- Keeps rain out of a camera housing on a robot's mast, while the camera and its lights look out.
- The housing is a rectangular tube, 46 mm high inside. Distances run along it from its inner end; heights are from mid-height.
- Openings in the front wall: a 24 mm lens hole at 58 mm, and fifteen 3 mm holes for LEDs at 14, 20 and 26 mm, up to 12 mm above and below the middle.
- Free length inside: from 9 to 78 mm. The piece has to go in through the tube's open outer end.
- The camera's face stands 2.5 mm behind the wall.
- Loads: rain and handling only.
- 40 a year.

One pane behind all sixteen openings needs one bonded joint instead of sixteen seals. It lies inside the wall, where the tube takes most knocks and its edges don't show.

Clear acrylic passes the picture and the light, and a laser cuts it with clean edges. 2 mm of thickness leaves 0.5 mm to the camera's face.

The pane is 66 mm long, from 10 to 76 mm along the tube. That gives the adhesive 6 mm beyond the lens hole and 2.5 mm beyond the last LEDs. At 42 mm high it has 2 mm of play above and below, so it can be slid in from the end and then pressed forward on to the wall. It has no holes or steps: the adhesive alone holds it, which is enough against rain.

The model, in OpenSCAD:

```openscad
// Camera window. Bonded behind the holes for lens and LEDs.

$fn = 96;

PANE = 2;
HEAD_WALL = 2;
TILT_HUB_HEAD = [36, 3];
CAMERA_BOX = [84, 60, 50];
CAMERA_END = 6;
CAMERA_ROOM = [CAMERA_END + 2 - CAMERA_BOX[0], -CAMERA_END - TILT_HUB_HEAD[1] - 1];
CAMERA_PANE_Y = HEAD_WALL - CAMERA_BOX[1] / 2;

half = CAMERA_BOX[2] / 2 - 2 * HEAD_WALL;

// A box between pairs of coordinates.
module block(x, y, z) {
    translate([x[0], y[0], z[0]])
        cube([x[1] - x[0], y[1] - y[0], z[1] - z[0]]);
}

block(CAMERA_ROOM, [CAMERA_PANE_Y, CAMERA_PANE_Y + PANE], [-half, half]);
```
